Two of these, facing each other, guide the jaws of a small air gripper; 4,000 are needed a year. Measured from the middle of the jaw channel at the underside, with x along the travel, this half locates on two 2 mm dowels standing 2.5 mm high at x = ±13.5, y = 6.3, takes an M2.5 screw, its head 4.5 mm wide and 1.7 mm high, at x = 0, y = 8.6, and holds a still, hardened rod of 2.5 × 37 mm at y = 4.1, z = 5.5. Jaws 8 mm wide run with their underside at z = 1.1, driven from below by 4 mm thick lever tips that sweep x = 6.3 to 13.7 on both sides; a long finger loads the rod with about 260 N up and down, caps are held by M2 screws at y = 8.9, z = 3.4 on both ends, and the two halves must be free to move together by 0.15 mm.

Nothing slides on this part, because the rod lies still, so it needs toughness more than hardness. It is milled from tempered stainless 420 bar and left unground. The rod lies in a half-round bed of its own 2.5 mm diameter, under a lip 0.75 mm thick that a brittle steel might chip. Bed, floor and underside are finished in one set-up to stay parallel, and the bed is held within a 0.04 mm zone from the dowel holes. The 1 mm floor carries the jaw 0.1 mm below its running height until the rod goes in, and countersunk mouths lead the rod. The floor stops 0.25 mm short of the middle, which leaves a 0.5 mm gap for closing the halves. Windows 8 mm long clear the lever tips by 0.3 mm at each end of their sweep. The M2.5 head sinks into a 2 mm deep seat.

The model, in build123d:

```python
"""Guide half. The rear half; y = 0 is the middle of the channel, z = 0 the underside."""

import math
from build123d import *

PITCH = {2: 0.4, 2.5: 0.45, 3: 0.5, 4: 0.7, 5: 0.8}
DRILL_POINT = 140
TAP_LEAD, TAP_ROOM = 2, 1.5  # pitches that a tap goes past the full thread, and the drill past the tap
LEAD = 0.3  # lead-in chamfer
EDGE = 0.2  # broken edge
BODY_Z = 42.5
PIVOT_X = 10
GUIDE_X, GUIDE_Y, GUIDE_H = 34, 23.4, 7.5
CHANNEL_W = 8.4
GUIDE_FLOOR_T, GUIDE_ROOT_R, GUIDE_GAP = 1, 0.5, 0.5  # the gap down the floor lets the halves close in
WINDOW_L, WINDOW_W = 8, 5  # for the levers
BAND_Z, BAND_W, BAND_DEPTH = 3.2, 1.2, 0.5
TRACK_D = 2.5
TRACK_Y = 4.1
TRACK_Z = 48
GUIDE_SCREW_Y = 8.6
GUIDE_SCREW_SEAT_D, GUIDE_SCREW_SEAT_DEPTH = 4.8, 2
GUIDE_SCREW_HOLE = 2.9
DOWEL_L = 6
DOWEL_X = 13.5
DOWEL_Y = 6.3
DOWEL_IN_BODY = 3.5
DOWEL_SLIP_D = 2.02
DOWEL_DRILL_D, DOWEL_DRILL_PAST, DOWEL_END_PLAY = 1.7, 0.6, 0.5  # the dowel slips in, and ends 0.5 short of the reamed depth
CAP_SCREW_M = 2
CAP_SCREW_Y = 8.9
CAP_SCREW_Z = 3.4
CAP_SCREW_THREAD = 4.2
BOTTOM = (Align.CENTER, Align.CENTER, Align.MIN)
SIDES = (1, -1)


def point_length(d):
    return d / 2 / math.tan(math.radians(DRILL_POINT / 2))


def tap_depth(m, full):
    return full + TAP_LEAD * PITCH[m]


def drill_depth(m, full):
    return tap_depth(m, full) + TAP_ROOM * PITCH[m]


def turned(outline):
    """A solid about z from the (radius, z) corners of its half section."""
    with BuildPart() as solid:
        with BuildSketch(Plane.XZ):
            Polygon(*outline, align=None)
        revolve(axis=Axis.Z)
    return solid.part


def dowel_seat(d, depth):
    """A countersunk hole reamed to depth, and the drill's hole beyond it, from z = 0 downward."""
    core, floor = DOWEL_DRILL_D / 2, -depth - DOWEL_DRILL_PAST
    return turned([(0, 0), (d / 2 + LEAD, 0), (d / 2, -LEAD), (d / 2, -depth), (core, -depth), (core, floor), (0, floor - point_length(DOWEL_DRILL_D))])


def tapped(m, full, sink, flat=False):
    """A countersunk hole with that length of full thread, the tap's lead and the drill's hole beyond it, from z = 0 downward."""
    core, thread, depth = m - PITCH[m], tap_depth(m, full), drill_depth(m, full)
    return turned([(0, 0), (sink / 2, 0), (m / 2, (m - sink) / 2), (m / 2, -thread), (core / 2, -thread),
                   (core / 2, -depth), (0, -depth - (0 if flat else point_length(core)))])


def face(at, outward):
    """A place on a face, with z pointing out of the metal."""
    return Plane(origin=at, z_dir=outward).location


def track_mouth():
    """The countersink that leads a guide rod into its track, from z = 0 downward."""
    reach = TRACK_D / 2 + LEAD
    return turned([(0, 0), (reach, 0), (0, -reach)])


dowel_hole = dowel_seat(DOWEL_SLIP_D, DOWEL_L - DOWEL_IN_BODY + DOWEL_END_PLAY)
cap_screw_hole = tapped(CAP_SCREW_M, CAP_SCREW_THREAD, CAP_SCREW_M + 2 * EDGE)
mouth = track_mouth()
with BuildPart() as guide:
    with BuildSketch(Plane.YZ) as section:
        Polygon((GUIDE_GAP / 2, 0), (GUIDE_Y / 2, 0), (GUIDE_Y / 2, GUIDE_H), (CHANNEL_W / 2, GUIDE_H),
                (CHANNEL_W / 2, GUIDE_FLOOR_T), (GUIDE_GAP / 2, GUIDE_FLOOR_T), align=None)
        fillet([v for v in section.vertices() if (v.X, v.Y) == (CHANNEL_W / 2, GUIDE_FLOOR_T)], GUIDE_ROOT_R)
        chamfer(section.vertices().group_by(Axis.X)[-1], EDGE)
        with Locations((TRACK_Y, TRACK_Z - BODY_Z)):
            Circle(TRACK_D / 2, mode=Mode.SUBTRACT)
        with Locations((GUIDE_Y / 2, BAND_Z + BAND_W / 2)):
            Rectangle(2 * BAND_DEPTH, BAND_W, mode=Mode.SUBTRACT)
    extrude(amount=GUIDE_X / 2, both=True)
    with GridLocations(2 * PIVOT_X, 0, 2, 1):
        Box(WINDOW_L, WINDOW_W, GUIDE_FLOOR_T, align=BOTTOM, mode=Mode.SUBTRACT)
    with Locations((0, GUIDE_SCREW_Y, GUIDE_H)):
        CounterBoreHole(GUIDE_SCREW_HOLE / 2, GUIDE_SCREW_SEAT_D / 2, GUIDE_SCREW_SEAT_DEPTH)
        CounterSinkHole(GUIDE_SCREW_HOLE / 2, GUIDE_SCREW_SEAT_D / 2 + EDGE, counter_sink_angle=90)
    with Locations(*[face((s * GUIDE_X / 2, TRACK_Y, TRACK_Z - BODY_Z), (s, 0, 0)) for s in SIDES]):
        add(mouth, mode=Mode.SUBTRACT)
    with Locations(*[face((s * DOWEL_X, DOWEL_Y, 0), (0, 0, -1)) for s in SIDES]):
        add(dowel_hole, mode=Mode.SUBTRACT)
    with Locations(*[face((s * GUIDE_X / 2, CAP_SCREW_Y, CAP_SCREW_Z), (s, 0, 0)) for s in SIDES]):
        add(cap_screw_hole, mode=Mode.SUBTRACT)

result = guide.part
```
